Please design the hard body of a drive wheel for a 9 kg robotic mower. Datum: the axle, with z outward and zero 6 mm outboard of the drive shaft's shoulder.

- Shaft: 12 mm with two flats 10 mm apart, z −6 to 21, its end tapped M5 for a screw with a 15 mm washer.
- A fixed seal housing, 27 mm across, ends at z −7.
- A soft tyre is bonded on from radius 92 to 100, z 1 to 38, and laps over the outer face in to radius 76.
- A cap, 150 mm across, lands on that face at z 38. Its spigot, 143 mm across, reaches in to z 31. Two opposite hooks, 14 mm wide at radius 56 to 58, catch at z 0.

The shaft brings 3 N m, 6 N m at its peak. A drop off a kerb puts 200 N on the tread. It lives in wet grass, grit and sun. We need 80,000 a year.

The torque has to pass from two short steel flats into a light body, and the cap needs a deep pan. I mould it in PP-GF30, which is stiff and takes up no water.

The hub runs the whole 27 mm from z −6 to 21. With some 25 mm of it bearing on flats 6.6 mm wide, the pressure at their edges is about 16 MPa at 3 N m and 33 MPa at the peak, which the material stands.

A 3.5 mm web at z 0 joins the hub to a pan of 72 mm radius. The pan's wall turns over at z 38 into the outer ring, so the tyre stands on a channel that is open only inward. These walls draw along the axle with 1° of draft. Twelve ribs, 1.8 mm thick at their tips, brace the hub against side loads without a thick web. Two slots in the web, 15 mm wide, take the cap's hooks, which catch on its inner face.

The part in CadQuery (millimetres):

```python
"""Wheel rim."""

import math
import cadquery as cq

DRAFT, SLIGHT = 1.0, 0.6  # on walls; on ribs. The shaft's bore is straight
WHEEL_W = 40
RIM_R, RIM_WALL, PAN_R, RIM_RIBS = 92, 3.5, 72, 12
CAP_LEG_R = 56
CAP_LEG_W = 14
CAP_LEG_T = 1.8
SHAFT_D, SHAFT_FLATS, HUB = 12, 10, (-6, 21)


def tan(degrees):
    return math.tan(math.radians(degrees))


def rib(x0, x1, z_tip, z_root, t, draft=SLIGHT):
    """An upright rib along x from x0 to x1, t thick at its tip."""
    height = z_tip - z_root
    short = height * tan(draft)
    return (
        cq.Workplane("XY", origin=((x0 + x1) / 2, 0, z_root))
        .rect(x1 - x0, t + 2 * short)
        .workplane(offset=height)
        .rect(x1 - x0 - 2 * short, t)
        .loft(ruled=True)
    )


def two_flats(z0, z1, play=0.0):
    """The hole for the end of a motor shaft, with a lead-in at z0."""
    r, lead = (SHAFT_D + play) / 2, 0.5
    flats = cq.Workplane("XY", origin=(0, 0, z0)).box(
        SHAFT_FLATS + play, 2 * SHAFT_D, z1 - z0, centered=(True, True, False)
    )
    return (
        cq.Workplane("XZ")
        .polyline([(0, z0), (r + lead, z0), (r, z0 + lead), (r, z1), (0, z1)])
        .close()
        .revolve(360, (0, 0, 0), (0, 1, 0))
        .intersect(flats)
    )


def rim_profile():
    w, t, r = WHEEL_W - 2, RIM_WALL, RIM_R
    slope = tan(DRAFT) * w
    return [(0, HUB[0]), (SHAFT_D / 2 + 3.1, HUB[0]), (SHAFT_D / 2 + 3.3, 0), (PAN_R + t - slope, 0), (PAN_R + t, w - t), (r - t - slope, w - t),
            (r - t, 1), (r, 1), (r - slope, w), (PAN_R, w), (PAN_R - slope, t),
            (SHAFT_D / 2 + 3.3, t), (SHAFT_D / 2 + 3, HUB[1]), (0, HUB[1])]


def make_wheel_rim():
    rim = cq.Workplane("XZ").polyline(rim_profile()).close().revolve(360, (0, 0, 0), (0, 1, 0))

    spoke = rib(SHAFT_D / 2 + 2, PAN_R + 1.5, HUB[1] - 1, 1, 1.8)
    for k in range(RIM_RIBS):
        rim = rim.union(spoke.rotate((0, 0, 0), (0, 0, 1), (180 + 360 * k) / RIM_RIBS))

    rim = rim.cut(two_flats(*HUB, 0.1))

    x0, x1 = CAP_LEG_R - 2, CAP_LEG_R + CAP_LEG_T + 0.1
    leg_slots = (
        cq.Workplane("XY")
        .pushPoints([((x0 + x1) / 2, 0), (-(x0 + x1) / 2, 0)])
        .rect(x1 - x0, CAP_LEG_W + 1)
        .extrude(RIM_WALL)
    )
    return rim.cut(leg_slots)


result = make_wheel_rim()
```
